A three-pole circuit breaker hooks over the upper lip of a 35 mm hat rail. This part holds the lower lip. Distances are from the rail's centreline and from the floor on which its lips rest.

- The lip is 1 mm thick; its edge lies 17.3 to 17.7 mm from the centreline. Press it to the floor without rattle.
- Snap past the lip by hand; withdraw clear of 17.7 mm.
- The guide is 13.4 mm wide, from 0.75 to 4.15 mm behind the floor at the middle of its width; draft narrows this to 0.82 to 4.08 mm at its sides. It ends at an end wall from 41.8 to 43 mm, which has an opening 7.2 mm wide.
- A spring of 2.8 mm outside diameter stands on that wall's inner face, 5 mm to one side. It needs 15.8 mm at rest and gives 6 N, rising to 10 N after 2.5 mm.
- A screwdriver blade up to 5.5 x 1 mm pulls it from outside.
- It is laid in sideways as the shell closes. Indoor use; 500,000 a year.

The catch must slide easily, take up the lip's play and stop itself at both ends. I mould it in acetal, which slides well on the shell without grease.

It is a flat bar 3.2 mm thick and 13 mm wide. The face toward the lip slopes from 0.85 to 1.2 mm behind the floor over 2.3 mm. A 1 mm lip therefore wedges before the catch is fully home, with about 1.3 mm of nose behind it. The other side of the nose is a 45 degree ramp, which the lip pushes aside on snapping in.

A neck 6.8 mm wide passes the end wall. The full-width tail outside stops the inward travel; a shoulder at 39.25 mm stops the outward travel after 2.55 mm, when the nose is at about 17.9 mm. On the other side the notch starts at 26 mm and seats the spring. The tail has an eye of 6.6 x 1.7 mm for the blade.

As drawn, the catch may bind. At the guide's sides it has only 4.08 - 4.05 = 0.03 mm behind it and as much in front, which is less than the two mouldings vary. The face toward the lip must fall back by 0.07 mm from its middle to each side, as the guide does; that leaves 0.1 mm in front. The middle of that face and the whole back stay as they are, so the lip wedges as before.

The part in CadQuery (millimetres):

```python
"""Rail catch. The rail's lip runs up its ramp and is then wedged against the rail's floor; a screwdriver goes in its eye.

y is measured from the rail's centreline; z = 0 lies 0.85 mm behind the floor, and -z points away from the floor.
"""

import cadquery as cq

END = 43  # outer face of the end wall
WALL = 1.2
PLAY = 0.1
RAIL = 17.7
CATCH_Y = (15.4, 48)
CATCH_T = 3.2
CATCH_W = 13
CATCH_NECK = 6.8
CATCH_TRAVEL = 2.5
WEDGE, CATCH_TIP, CATCH_SEAT = 0.35, 0.8, 26


def box(x0, x1, y0, y1):
    """A block through the catch's thickness."""
    return cq.Workplane("XY", origin=(x0, y0, -CATCH_T)).box(x1 - x0, y1 - y0, CATCH_T, centered=False)


nose, tail = CATCH_Y
section = [(RAIL, 0), (nose, -WEDGE), (nose, -CATCH_TIP), (nose + CATCH_T - CATCH_TIP, -CATCH_T), (tail, -CATCH_T), (tail, 0)]
catch = cq.Workplane("YZ").polyline(section).close().extrude(CATCH_W / 2, both=True)

# one notch holds the spring, the other ends the travel
catch = catch.cut(box(-CATCH_W, -CATCH_NECK / 2, CATCH_SEAT, END))
catch = catch.cut(box(CATCH_NECK / 2, CATCH_W, END - WALL - CATCH_TRAVEL - PLAY / 2, END))
catch = catch.cut(box(-3.3, 3.3, tail - 3.5, tail - 1.8))

result = catch
```
